This platform tops the lift carriage and carries the turning drive. Datum: turning axis and underside; x right, y back, u forward along the belt, 18° to the right, v across; all mm.

- Carriage plate: M4 at x ±22, ±46, y 52; 4 mm dowels at x ±34.
- Two gussets: M4 at x ±56, y 6 and 30.
- Reducer: body 74, flange 95 x 8 on a seat 6 up, twelve M3 on an 84 circle.
- Four motor posts, hanging: M4 at u 50 and 84, v ±30.
- Turn stop, 12 up: pivot pin 8 at u 89; housing over u 55 to 96, v ±39, M5 at u 62 and 74, v ±32.

It carries 265 N and 40 N m tilt; the stop takes 1.7 kN at radius 53. It rises through a ring of radius 101. Clean room; 300 a year.

The reducer, its motor and the turn stop must keep their places to each other, so one plate holds them all. It is 12 mm of 6061-T6, and the reducer's seat and bore are cut in one set-up with the outline.

The outline is drawn tight round the fixings: broad at the back over plate and gussets, round about the reducer, and drawn out forward along the belt. Its farthest point, at the stop's pivot, lies 97 mm from the axis, 4 mm inside the ring.

A recess 96 mm across and 6 mm deep takes the reducer's flange, and the 74 mm bore centres its body. The ledge between them is 6 mm thick, which gives the M3 threads two diameters.

The screws for the motor posts go in from above with sunk heads, because the stop's housing stands on the outer two. The pivot's hole is 0.02 mm under 8 mm, so its pin is a press fit. The stop's blow of 1.7 kN × 53 mm = 90 N m goes into this same plate.

The model, in CadQuery:

```python
"""Platform."""

import math
import cadquery as cq

SIDES = (-1, 1)


def swung(x, y, angle):
    c, s = math.cos(math.radians(angle)), math.sin(math.radians(angle))
    return x * c - y * s, x * s + y * c


def bolt_circle(d, count, start=0):
    return [swung(d / 2, 0, start + 360 * k / count) for k in range(count)]


def both_sides(*points):
    return [(s * x, y) for s in SIDES for x, y in points]


CLEAR = {2.5: 2.9, 3: 3.4, 4: 4.5, 5: 5.5, 6: 6.6}
COUNTERBORE = {2.5: 5, 3: 6, 4: 8, 5: 10, 6: 11}
SUNK = 0.4  # a cap head lies this far under the face
EDGE = 0.5
PRESS, SLIP = 0.02, 0.02  # on the diameter: a dowel's tight hole; a pilot's play
SEAT_Y = 86
RAIL_X = 56
BLOCK_H = 28
CARRIAGE_T = 12
PLATFORM_Z = 194
PLATFORM_T = 12
CARRIAGE_BACK = SEAT_Y - BLOCK_H
CARRIAGE_FRONT = CARRIAGE_BACK - CARRIAGE_T
GUSSET_RUNS = (16, 40)
PLATFORM_EDGE_SCREWS = both_sides((22, CARRIAGE_FRONT + CARRIAGE_T / 2), (46, CARRIAGE_FRONT + CARRIAGE_T / 2))
PLATFORM_SCREWS = PLATFORM_EDGE_SCREWS + both_sides(*[(RAIL_X, CARRIAGE_FRONT - run) for run in GUSSET_RUNS])
PLATFORM_DOWELS = both_sides((34, CARRIAGE_FRONT + CARRIAGE_T / 2))
PLATFORM_R, TURN_SEAT, TURN_MOTOR_ANGLE = 60, 200, -72
TURN_POSTS = [(50, -30), (84, -30), (84, 30), (50, 30)]  # along and across the belt
DOG_PIVOT = 89
DOG_PIN = 8
STOP_SCREWS = [(x, s * 32) for x in (62, 74) for s in SIDES]
TURN_REDUCER = dict(flange=95, flange_t=8, bolts=84, count=12, body=74, depth=25.5, face=19, end=31.5, bore=21, shaft=26, output=62, out_bolts=46, out_screw=4, input=34, in_bolts=27.5)
FLANGE_PLAY = 1


def loop(wheels):
    """A band anticlockwise round wheels (x, y, r; r < 0 presses on its back): for each, its heading on arrival, its wrap, and the run to the next."""
    runs = []
    for (x, y, r), (x2, y2, r2) in zip(wheels, wheels[1:] + wheels[:1]):
        apart = math.hypot(x2 - x, y2 - y)
        runs.append((math.atan2(y2 - y, x2 - x) + math.asin((r - r2) / apart), math.sqrt(apart**2 - (r - r2) ** 2)))
    return [(runs[k - 1][0], (runs[k][0] - runs[k - 1][0]) % math.copysign(math.tau, wheel[2]), runs[k][1]) for k, wheel in enumerate(wheels)]


def rim(wheel, heading, on=0):
    """The point where the band has that heading on a wheel, moved onward."""
    x, y, r = wheel
    return x + r * math.sin(heading) + on * math.cos(heading), y - r * math.cos(heading) + on * math.sin(heading)


def band(wheels):
    """What a band round the wheels encloses."""
    turns = loop(wheels)
    outline = cq.Workplane("XY").moveTo(*rim(wheels[0], turns[0][0]))
    for wheel, (heading, wrap, run) in zip(wheels, turns):
        outline = outline.threePointArc(rim(wheel, heading + wrap / 2), rim(wheel, heading + wrap))
        outline = outline.lineTo(*rim(wheel, heading + wrap, run))
    return outline.close()


def bore(mouths, d):
    """A reamed or bored hole, with its lead-in."""
    return mouths.cskHole(d, d + 2 * EDGE, 90)


def flange_bolts(g, start=0):
    return bolt_circle(g["bolts"], g["count"], start)


posts, pivot = [swung(*p, TURN_MOTOR_ANGLE) for p in TURN_POSTS], swung(DOG_PIVOT, 0, TURN_MOTOR_ANGLE)
rear = [(s * (PLATFORM_R - 8), CARRIAGE_BACK - 2, 8) for s in (1, -1)]

top = cq.Workplane("XY", origin=(0, 0, PLATFORM_T))
seat = cq.Workplane("XY", origin=(0, 0, TURN_SEAT - PLATFORM_Z))
underside = cq.Workplane("back")  # x runs the other way here

part = band([*rear, (0, 0, PLATFORM_R), (*posts[1], 7), (*pivot, 8), (*posts[2], 7)]).extrude(PLATFORM_T)

# the reducer's seat
part = (
    part.copyWorkplane(top)
    .pushPoints([(0, 0)])
    .hole(TURN_REDUCER["flange"] + FLANGE_PLAY, PLATFORM_Z + PLATFORM_T - TURN_SEAT)
)
part = bore(part.copyWorkplane(seat).pushPoints([(0, 0)]), TURN_REDUCER["body"])

# dowels, from below
part = bore(part.copyWorkplane(underside).pushPoints([(-x, y) for x, y in PLATFORM_DOWELS]), 4 + SLIP)

# screws, posts and the dog's pivot
part = (
    part.copyWorkplane(top)
    .pushPoints(flange_bolts(TURN_REDUCER))
    .hole(3)
    .copyWorkplane(top)
    .pushPoints(PLATFORM_SCREWS)
    .hole(CLEAR[4])
    .copyWorkplane(top)
    .pushPoints(posts)
    .cboreHole(CLEAR[4], COUNTERBORE[4], 4 + SUNK)
)
part = bore(part.copyWorkplane(top).pushPoints([pivot]), DOG_PIN - PRESS)
part = part.copyWorkplane(top).pushPoints([swung(*p, TURN_MOTOR_ANGLE) for p in STOP_SCREWS]).hole(5)

result = part
```
